- Inside a pipette's handle, carries the push of the thumb lever down to the tip ejector below the handle. Stroke: 4 mm.
- Heights are from the handle's foot. Two lever cams press down at 89 mm, left and right of the axis, 8.4 to 10.5 mm out. Their contact moves from 3.6 to 1.3 mm in front of the axis.
- Worst load: 30 N at the thumb, which the lever doubles at first and multiplies by 2.3 at the end of the stroke, so up to 35 N a side.
- Output: a flat ring level with the foot, reached through two slots, left and right. Each is 6.5 mm wide, from 8.1 to 9.95 mm off the axis.
- A return spring, 14 mm inside and 16 mm outside, stands on the floor at 3 mm and is 20.2 mm long at rest.
- The chassis barrel is 13.6 mm across, with a 15.6 mm shoulder at 25.2 mm as upper stop. Higher up, a ring 16.8 mm across must be passed, and the chassis fills the space from 2.4 mm behind the axis. In front, the arms must pass a gear of the counter, 8.9 mm across, at 68.2 to 69.9 mm; its centre is 7.9 mm ahead of the axis and 5.3 mm to one side.
- Handle's inner half width: 10.3 mm at 20 mm height, 11.05 mm at 86 mm.
- Steamed at 121 °C; 10,000 a year.

The push has to pass round the whole metering mechanism in a narrow gap beside the handle's wall. That asks for two slim struts joined by a ring.

**Arms.** Each is 64 mm long, 5 mm wide at its root and about 1.6 mm thick. Taken as pinned at both ends, it buckles at π² × 14,000 × 1.7 / 64² = 57 N, against a load of 35 N. Unfilled PP, at about 1,500 MPa, would give way at 6 N. Hence PPS with 40% glass, which also bears steam.

**Arm tops.** They widen to 6.2 mm toward the front, because the cams first touch 3.6 mm ahead of the axis, beyond the root's edge.

**Yoke.** A ring 2 mm thick slides on the barrel with 0.25 mm of clearance. The spring lifts it against the shoulder, which sets the rest position.

**Legs.** Two legs, 6 mm wide, pass through the floor's slots and end level with the foot.

It is injection moulded with an arm in each half of the mould; cores from both ends meet in the yoke.

The model, in OpenSCAD:

```openscad
// Ejector frame.

$fn = 96;

PIVOT = [-11.5, 0, 101];
CAM_AT = [15.1, -6];
CAM_R = 6;
ARM_TOP = PIVOT.z + CAM_AT.y - CAM_R;
YOKE_Z = 23.2;
YOKE_T = 2;
LEG_W = 6;
ARM_X = [-2, 4.2];
ARM_ROOT_X = [-2, 3];
BARREL_D = 13.6;

top = YOKE_Z + YOKE_T;
eps = 0.01;

// Revolves an outline of (radius, height) about z.
module turned(points) {
    rotate_extrude() polygon(points);
}

// Extrudes an outline of (x, z) to both sides of the XZ plane.
module across(points, width = 60) {
    rotate([90, 0, 0])
        linear_extrude(height = width, center = true)
            polygon(points);
}

difference() {
    turned([
        [8.4, 0], [9.7, 0], [9.7, YOKE_Z - 8], [9.9, YOKE_Z],
        [10.7, ARM_TOP], [9, ARM_TOP], [8.3, top],
        [BARREL_D / 2 + 0.25, top], [BARREL_D / 2 + 0.25, YOKE_Z],
        [8.15, YOKE_Z]
    ]);

    for (i = [0, 1]) {
        side = [-1, 1][i];
        root = ARM_ROOT_X[i];
        edge = ARM_X[i];

        // Beside the legs, below the yoke
        across([
            [side * LEG_W / 2, -eps], [side * LEG_W / 2, YOKE_Z],
            [side * 12, YOKE_Z], [side * 12, -eps]
        ]);

        // Beside the arms, above the yoke
        across([
            [root, top], [edge, ARM_TOP], [edge, ARM_TOP + eps],
            [side * 12, ARM_TOP + eps], [side * 12, top]
        ]);
    }
}
```
